- Frame of a ball launcher: holds feeder, ball inlet, riser and sweep motor in line on a post. 3,000 a year, indoors.
- Datum: post axis, case underside; x right, y rear, z up.
- Post flange under z 4: four M5, 48 x 60.
- Inlet tube, 56 mm, at (0, −51) through z 159: six M3 on radius 35.
- Riser collar on z 159 at (0, 110): 55 mm spigot, M3 on radius 31.5 at ±60° and ±120° from x.
- Feeder slides in from the left, its 6 mm stirrer shaft upright at (0, 15); four screws into its bosses at x 44.
- Riser's lower bracket: two M4, same face.
- Driver board: holes 100 x 60, right side.
- Cables, through and along the side face: 12 mm grommet hole at y 62, z 143; clip's M4 screw at y 105, z 117, from the right.
- Sweep motor above z 159, shaft down at (−36, 164.5).
- Hatch plug, 42 x 44, from below at (0, 77); two M4 screws at x ±32.
- Stay rods, 150.4 long, at (−35.5, −85) and (−35.5, −17).
- Case walls 1.5 mm beyond z 4 and z 159; six M4 screws.
- Load: 7.7 N m sideways at the inlet.

Everything hangs between two levels and one side face, so I bend one sheet into a C, open to the left where the feeder comes in. A 10 mm slot runs from the deck's left edge to the stirrer shaft, which can then stay in the feeder as it slides in.

Laser cutting puts nearly all holes in one flat blank, without press tools. The sheet is 2.28 mm galvanised steel. With 223 mm of web, 7.7 N m would bend it with 40 MPa but turn the deck about 1.5°. The stays take that moment instead, as about 95 N over the 80 mm between them and the web.

The case lies 1.5 mm away, less than a pan head needs, so the inlet's and stays' holes are countersunk. Clinch nuts go into the post's, the case's, the hatch's and the cable clip's holes, because no spanner reaches them once feeder and case are on. A tail on the deck reaches back to y 199 and carries the sweep motor.

CAD program (FreeCAD, mm):

```python
"""Chassis."""

import math
import FreeCAD as App
import Part
from FreeCAD import Vector

CLEAR = {2.2: 2.5, 2.5: 2.8, 2.9: 3.2, 3: 3.4, 3.5: 3.9, 4: 4.5, 5: 5.5, 6: 6.4}
CLINCH_HOLE = {4: 5.4, 5: 6.4}  # for self-clinching nuts
FLANGE_SCREWS = (48, 60)
CAP_AT = (50, 116)
INLET_Y, STIRRER_Y, RISER_Y = -51, 15, 110
SOLE_SCREWS, COVER_SCREW = [(30, -70), (30, 116)], (33, 191)
SHEET_T, SHEET_R = 2.28, 2.5
SOLE_Z, DECK_Z, WEB_X = 4, 159, 44
CHASSIS_Y, CHASSIS_LEFT, TAIL = (-92, 131), -42, (-52, 40, 142, 199)  # tail: left, right, front, rear
STAY_X = -35.5
STAY_PITCH = 68
WEB_CABLE_HOLE, WEB_CLIP_SCREW, GROMMET_HOLE, SINK_D = (62, 143), (105, 117), 12, 6.8
SHELF_SCREWS = [(86, 139), (124, 137)]
HATCH_WAY = 45
HATCH_SCREW_X = 32
POCKET_R = 33
HELIX_TEETH = 20
HELIX_MODULE = 1
HELIX_ANGLE = 45
PINION_TEETH = 19
GEAR_TEETH = 57
SPUR_MODULE = 1.5
HELIX_D = HELIX_TEETH * HELIX_MODULE / math.cos(math.radians(HELIX_ANGLE))
LAYSHAFT_AT = (STIRRER_Y + HELIX_D, CAP_AT[1])
SPUR_CENTRES = SPUR_MODULE * (PINION_TEETH + GEAR_TEETH) / 2
FEED_AT = (RISER_Y - POCKET_R, LAYSHAFT_AT[1] - math.sqrt(SPUR_CENTRES**2 - (RISER_Y - POCKET_R - LAYSHAFT_AT[0]) ** 2))
CHANNEL_MOUNTS = [(-55, 126), (0, 61), (112, 28), (66, 123)]
ROD_D = 6
INLET_D = 56
INLET_RING = 35
INLET_SCREWS = range(0, 360, 60)
CRANK_AT = (-36, 164.5)
SWEEP_MOTOR_HOLES = [(x, y) for x in (-8, 25) for y in (-9, 9)]
BUSH_D = 55
RING_SCREW_R = 31.5
RING_SCREWS = (60, 120, 240, 300)
BOARD_AT = (-25, 62)
BOARD_HOLES = (100, 60)


def sin(angle):
    return math.sin(math.radians(angle))


def cos(angle):
    return math.cos(math.radians(angle))


def outline(points, radii):
    """A face through corner points, each rounded by its radius."""
    corners = [Vector(x, y, 0) for x, y in points]
    bends = []
    for i, (corner, radius) in enumerate(zip(corners, radii)):
        if not radius:
            bends.append((corner, None, corner))
            continue
        back = (corners[i - 1] - corner).normalize()
        ahead = (corners[(i + 1) % len(corners)] - corner).normalize()
        half = back.getAngle(ahead) / 2
        reach = radius / math.tan(half)
        middle = corner + (back + ahead).normalize() * (radius / math.sin(half) - radius)
        bends.append((corner + back * reach, middle, corner + ahead * reach))
    edges = []
    for i, (start, middle, end) in enumerate(bends):
        edges.append(Part.LineSegment(bends[i - 1][2], start).toShape())
        if middle is not None:
            edges.append(Part.Arc(start, middle, end).toShape())
    return Part.Face(Part.Wire(edges))


def prism(face, start, end):
    """A face of the XY plane, drawn from one height to another."""
    return face.translated(Vector(0, 0, start)).extrude(Vector(0, 0, end - start))


def across_y(face, low, high):
    """A side view in (x, z), drawn from one y to another."""
    side = face.rotated(Vector(0, 0, 0), Vector(1, 0, 0), 90)
    return side.translated(Vector(0, low, 0)).extrude(Vector(0, high - low, 0))


def sink(point, direction):
    """A countersunk screw hole that goes in from a point of the surface."""
    return [Part.makeCone(SINK_D / 2, SINK_D / 2 - 2, 2, point, direction),
            Part.makeCylinder(CLEAR[3] / 2, 5, point, direction)]


FLANGE_HOLES = [(x * FLANGE_SCREWS[0] / 2, y * FLANGE_SCREWS[1] / 2) for x in (-1, 1) for y in (-1, 1)]
BEND_X = WEB_X - SHEET_R
DECK_UNDER = DECK_Z - SHEET_T
BOARD_SCREWS = [(x * BOARD_HOLES[0] / 2, y * BOARD_HOLES[1] / 2) for x in (-1, 1) for y in (-1, 1)]
INLET_HOLES = [(INLET_RING * cos(a), INLET_Y + INLET_RING * sin(a)) for a in INLET_SCREWS]
STAY_HOLES = [(STAY_X, INLET_Y + side * STAY_PITCH / 2) for side in (-1, 1)]
RING_HOLES = [(RING_SCREW_R * cos(a), RISER_Y + RING_SCREW_R * sin(a)) for a in RING_SCREWS]
SOLE_NUTS, DECK_NUTS = ([(side * x, y) for x, y in screws for side in (-1, 1)] for screws in ([*SOLE_SCREWS, (HATCH_SCREW_X, FEED_AT[0])], [COVER_SCREW]))
DECK_SINKS, SOLE_SINKS = [Vector(*p, DECK_Z) for p in INLET_HOLES + STAY_HOLES], [Vector(*p, SOLE_Z) for p in STAY_HOLES]
SOLE_HOLES = [(p, CLINCH_HOLE[5]) for p in FLANGE_HOLES] + [(p, CLINCH_HOLE[4]) for p in SOLE_NUTS]
WEB_HOLES = ([(p, CLEAR[3.5]) for p in CHANNEL_MOUNTS] + [(p, CLEAR[4]) for p in SHELF_SCREWS] + [(WEB_CABLE_HOLE, GROMMET_HOLE), (WEB_CLIP_SCREW, CLINCH_HOLE[4])]
             + [((BOARD_AT[0] + x, BOARD_AT[1] + y), 4.2) for x, y in BOARD_SCREWS])
DECK_HOLES = ([((0, INLET_Y), INLET_D + 0.3), ((0, RISER_Y), BUSH_D + 0.2), (CRANK_AT, 8)]
              + [((CRANK_AT[0] + x, CRANK_AT[1] + y), CLEAR[3]) for x, y in SWEEP_MOTOR_HOLES]
              + [(p, CLEAR[3]) for p in RING_HOLES] + [(p, CLINCH_HOLE[4]) for p in DECK_NUTS])


def web_outline():
    """The side view of the web with its two bends, which lap 1 mm into the sole and the deck."""
    left, inner, outer = BEND_X - 1, WEB_X, WEB_X + SHEET_T
    bend = SHEET_R + SHEET_T
    return outline([(left, SOLE_Z), (outer, SOLE_Z), (outer, DECK_Z), (left, DECK_Z),
                    (left, DECK_UNDER), (inner, DECK_UNDER), (inner, SOLE_Z + SHEET_T), (left, SOLE_Z + SHEET_T)],
                   (0, bend, bend, 0, 0, SHEET_R, SHEET_R, 0))


def sole_outline():
    front, rear = CHASSIS_Y
    return outline([(CHASSIS_LEFT, front), (BEND_X, front), (BEND_X, rear), (CHASSIS_LEFT, rear)], (5, 0, 0, 5))


def hatch_opening():
    (y, _), half = FEED_AT, HATCH_WAY / 2
    return outline([(-half, y - half), (half, y - half), (half, y + half), (-half, y + half)], (1.5,) * 4)


def deck_outline():
    (front, rear), (left, right, start, end), slot = CHASSIS_Y, TAIL, ROD_D / 2 + 2
    corners = [((CHASSIS_LEFT, front), 5), ((BEND_X, front), 0), ((BEND_X, rear), 0), ((right, rear), 0), ((right, end), 5), ((left, end), 5), ((left, start), 5), ((CHASSIS_LEFT, rear), 5),
               ((CHASSIS_LEFT, STIRRER_Y + slot), 2), ((slot, STIRRER_Y + slot), 4), ((slot, STIRRER_Y - slot), 4), ((CHASSIS_LEFT, STIRRER_Y - slot), 2)]
    return outline(*zip(*corners))


web = across_y(web_outline(), *CHASSIS_Y)
sole = prism(sole_outline(), SOLE_Z, SOLE_Z + SHEET_T)
deck = prism(deck_outline(), DECK_UNDER, DECK_Z)
chassis = web.fuse([sole, deck]).removeSplitter()

holes = [Part.makeCylinder(d / 2, SOLE_Z + 5, Vector(*p, 0)) for p, d in SOLE_HOLES]
holes.append(prism(hatch_opening(), 0, SOLE_Z + 5))
holes += [Part.makeCylinder(d / 2, 6, Vector(*p, DECK_Z - 5)) for p, d in DECK_HOLES]
for point in DECK_SINKS:
    holes += sink(point, Vector(0, 0, -1))
for point in SOLE_SINKS:
    holes += sink(point, Vector(0, 0, 1))
holes += [Part.makeCylinder(d / 2, 6, Vector(WEB_X - 1, *p), Vector(1, 0, 0)) for p, d in WEB_HOLES]

result = chassis.cut(holes).removeSplitter()
Part.show(result)
```
